This is the wheel that a 25.4 mm wire rope runs over in a ship's cargo block. Datum: its axis and mid-plane.

- 356 mm outside diameter.
- Rope pull 89 kN in each leg, so up to 178 kN on the wheel; proof 356 kN. It turns at 58 rpm under load, and the rope must not wear it quickly.
- Two tapered roller bearing cups, 115 mm outside and 25.5 mm wide, with their backs 5 mm apart about the mid-plane. They turn with the wheel and push towards each other.
- A lip seal outside each cup, 120 mm outside and 7 mm wide.
- Fixed housing: half-width 42 mm inside radius 73, at least 26.5 mm beyond it; radius 181 round the rim.
- Salt spray.
- 1,000 a year. The shop's lathes can't swing this diameter, and it can't roll rims.

Since the rim can be neither rolled nor turned here, hub, web and rim are one casting in 42CrMo4. It is milled, the groove is hardened, then groove and bearing seats are ground in one holding so that they run true. A zinc coat follows, with the bore between the seal seats masked: even 8 µm of zinc would take 0.016 mm off the ground cup seats and leave a soft layer in their press fit.

The groove has a 13.5 mm radius for the rope's 12.7, is 25 mm deep, and opens with 20 degree flanks, which leaves it round over 140 degrees. The rim is 48 mm wide, 2.5 mm clear of the housing on each side.

A solid 8 mm web carries the load: 178,000 / (8 × 140) = 159 N/mm² where it meets the hub.

The cup seats are 114.93 mm, a press fit, because the cups turn under a heavy load. A 5 mm land between them takes their push. The seal seats step up to 120 mm, which leaves 9 mm of hub wall. The hub ends at 40.5 mm, 1.5 mm short of the housing.

The model, in FreeCAD:

```python
"""Sheave disc."""

from math import radians, sin, tan

import FreeCAD as App
import Part
from FreeCAD import Vector

DRAFT = 2
LEAD = 0.5
SHEAVE_R, ROPE_R, GROOVE_DEPTH, FLANK = 178, 13.5, 25, 20  # groove for 25.4 mm rope, round over 140 degrees
RIM_Z, RIM_R, RIM_KNEE, RIM_SLOPE, TIP_R, WEB_Z = 24, 144, (152, 15.5), 24, 2, 4
HUB_R, HUB_Z, HUB_FILLET = 69, 40.5, 5
HUB_BORE = 114.93
HUB_LAND_D = 105
LAND_Z = 2.5
SEAL_D = 120
SEAL_L = 7
SEAL_Z = HUB_Z - SEAL_L


def below(points):
    """Back along the mirror image of the points below z = 0."""
    return [(r, -z) for r, z in reversed(points)]


def rounded_wire(points, radii):
    """Closed wire through the (r, z) points, its corners rounded by the radius given for their r."""
    corners = [Vector(r, 0, z) for r, z in points]
    edges = []
    start = corners[0]
    for previous, corner, following in zip(corners, corners[1:], corners[2:] + corners[:1]):
        radius = radii.get(corner.x)
        if radius is None:
            edges.append(Part.LineSegment(start, corner).toShape())
            start = corner
            continue
        back = (previous - corner).normalize()
        ahead = (following - corner).normalize()
        half_angle = back.getAngle(ahead) / 2
        setback = radius / tan(half_angle)
        arc_start = corner + back * setback
        arc_mid = corner + (back + ahead).normalize() * (radius / sin(half_angle) - radius)
        arc_end = corner + ahead * setback
        edges.append(Part.LineSegment(start, arc_start).toShape())
        edges.append(Part.Arc(arc_start, arc_mid, arc_end).toShape())
        start = arc_end
    edges.append(Part.LineSegment(start, corners[0]).toShape())
    return Part.Wire(edges)


def sheave_section():
    """Hub, web and grooved rim."""
    apex = SHEAVE_R - GROOVE_DEPTH + ROPE_R - ROPE_R / sin(radians(FLANK))
    mouth = (SHEAVE_R - apex) * tan(radians(FLANK))
    hub_foot = HUB_R + (HUB_Z - WEB_Z) * tan(radians(DRAFT))
    hub = [(0, HUB_Z), (HUB_R, HUB_Z), (hub_foot, WEB_Z)]
    flange = [
        (RIM_R, WEB_Z),
        RIM_KNEE,
        (RIM_KNEE[0] + (RIM_Z - RIM_KNEE[1]) / tan(radians(RIM_SLOPE)), RIM_Z),
        (SHEAVE_R, RIM_Z),
        (SHEAVE_R, mouth),
    ]
    half = hub + flange

    # each radius rounds the corners above and below z = 0
    radii = {hub_foot: HUB_FILLET, RIM_R: 6, RIM_KNEE[0]: 14, apex: ROPE_R, SHEAVE_R: TIP_R}
    return Part.Face(rounded_wire(half + [(apex, 0)] + below(half), radii))


disc = sheave_section().revolve(Vector(0, 0, 0), Vector(0, 0, 1), 360)

# seats of the seals and cups, and the land between them
seats = [
    (0, HUB_Z),
    (SEAL_D / 2 + LEAD, HUB_Z),
    (SEAL_D / 2, HUB_Z - LEAD),
    (SEAL_D / 2, SEAL_Z),
    (HUB_BORE / 2 + LEAD, SEAL_Z),
    (HUB_BORE / 2, SEAL_Z - LEAD),
    (HUB_BORE / 2, LAND_Z),
    (HUB_LAND_D / 2, LAND_Z),
]
outline = Part.makePolygon([Vector(r, 0, z) for r, z in seats + below(seats) + seats[:1]])
bore = Part.Face(outline).revolve(Vector(0, 0, 0), Vector(0, 0, 1), 360)

result = disc.cut(bore)
Part.show(result)
```
